- Fixed upper race of a caster's swivel bearing; also the bearing's cover against swarf.
- Datum: the swivel axis and the top plate's underside, against which the cup is pressed.
- Plate: flat beyond 42 mm diameter. Inside that, a dish comes down 4.2 mm, with a floor 21 mm across.
- Kingpin: 12 mm, through the middle; it centres the cup.
- Balls: 19 of 7.94 mm on a 51 mm circle. A nut lower down takes up 1 mm of height either way.
- Turning parts below: a flat ring, 70 mm across, whose top is 2.8 mm below the ball centres, and inside it a hat 37.5 mm across, whose top is 2.3 mm below them.
- Frame bolts' washers begin 35.5 mm from the axis.
- Load: 3,700 N at rest, mostly on one side, which moves round as the caster turns.
- Grease inside, oil and dust outside. Yearly need: 50,000.

The load should go straight from ball to plate, so the cup touches the plate only above the balls. Its domed crest is coined 0.3 mm flat, which makes a seat about 4 mm wide on the 51 mm circle. The floor hangs 0.8 mm clear of the plate's dish; if it touched first, the crest would lose its support.

I draw the cup from 2.5 mm S355 strip and case-harden it, as balls would dent soft steel. The track's radius is 4.15 mm against the ball's 3.97. A 12.3 mm hole centres the cup on the pin.

Outside the track the sheet turns down at 65° into a skirt 66 mm across. It ends 1.2 mm above the turning ring: no rubbing, and far too narrow for a ball. The blank is cut to size, so its own square edge forms the rim and no trimming is needed. The track stays unpainted.

The part in CadQuery (millimetres):

```python
"""Upper cup, as it sits under the plate. z = 0 is the top of the ball track, 2.2 mm below the plate's underside."""

from math import atan2, cos, degrees, radians, sin, sqrt, tan
import cadquery as cq

DISH_DEPTH = 4.2
UPPER_CUP_D, CUP_SKIRT_ANGLE = 66, 65
UPPER_CUP_T, CUP_FLOOR_D, CUP_FLOOR_R = 2.5, 22, 8
CUP_COIN = 0.3  # flattens the crest, which bears on the plate over the balls
CUP_FLOOR_GAP = 0.8  # keeps the floor off the plate's dish, so that the crest is the cup's only seat
UPPER_PCD = 51
UPPER_GROOVE_R = 4.15
PIN_HOLE_D = 12.3
CUP_DEPTH = DISH_DEPTH + CUP_COIN + CUP_FLOOR_GAP


def upper_cup_pressing():
    """The upper cup before it is pierced: its crest is coined flat, and its rim is the blank's own square edge."""
    edge = UPPER_CUP_D / 2 - UPPER_CUP_T * sin(radians(CUP_SKIRT_ANGLE))
    run = (UPPER_PCD - CUP_FLOOR_D) / 2
    flank = sqrt(run**2 + CUP_DEPTH**2 - 2 * (CUP_FLOOR_R + UPPER_GROOVE_R) * CUP_DEPTH)
    slope = 2 * degrees(atan2(CUP_DEPTH, run + flank))

    def floor_bend(angle, t=0):
        """A point on the bend round the floor, t above the underside."""
        r, a = CUP_FLOOR_R - t, radians(angle)
        return CUP_FLOOR_D / 2 + r * sin(a), CUP_FLOOR_R - CUP_DEPTH - r * cos(a)

    def crest_bend(angle, t=0):
        """A point on the bend over the balls, t above the underside; the angle runs outwards from the crest."""
        r, a = UPPER_GROOVE_R + t, radians(angle)
        return UPPER_PCD / 2 + r * sin(a), r * cos(a) - UPPER_GROOVE_R

    skirt_r, skirt_z = crest_bend(CUP_SKIRT_ANGLE)
    edge_z = skirt_z - (edge - skirt_r) * tan(radians(CUP_SKIRT_ANGLE))

    sheet = (
        cq.Workplane("XZ")
        # underside, from the axis to the rim
        .moveTo(0, -CUP_DEPTH)
        .lineTo(*floor_bend(0))
        .threePointArc(floor_bend(slope / 2), floor_bend(slope))
        .lineTo(*crest_bend(-slope))
        .threePointArc(crest_bend(0), crest_bend(CUP_SKIRT_ANGLE))
        .lineTo(edge, edge_z)
        # square edge, then the upper face back to the axis
        .lineTo(UPPER_CUP_D / 2, edge_z + UPPER_CUP_T * cos(radians(CUP_SKIRT_ANGLE)))
        .lineTo(*crest_bend(CUP_SKIRT_ANGLE, UPPER_CUP_T))
        .threePointArc(crest_bend(0, UPPER_CUP_T), crest_bend(-slope, UPPER_CUP_T))
        .lineTo(*floor_bend(slope, UPPER_CUP_T))
        .threePointArc(floor_bend(slope / 2, UPPER_CUP_T), floor_bend(0, UPPER_CUP_T))
        .lineTo(0, UPPER_CUP_T - CUP_DEPTH)
        .close()
        .revolve(360, (0, 0, 0), (0, 1, 0))
    )
    coin = (
        cq.Workplane("XY")
        .workplane(offset=UPPER_CUP_T - CUP_COIN)
        .circle(UPPER_CUP_D)
        .extrude(UPPER_CUP_T)
    )
    return sheet.cut(coin)


result = (
    upper_cup_pressing()
    .faces(">Z")
    .workplane(origin=(0, 0, 0))
    .hole(PIN_HOLE_D)
)
```
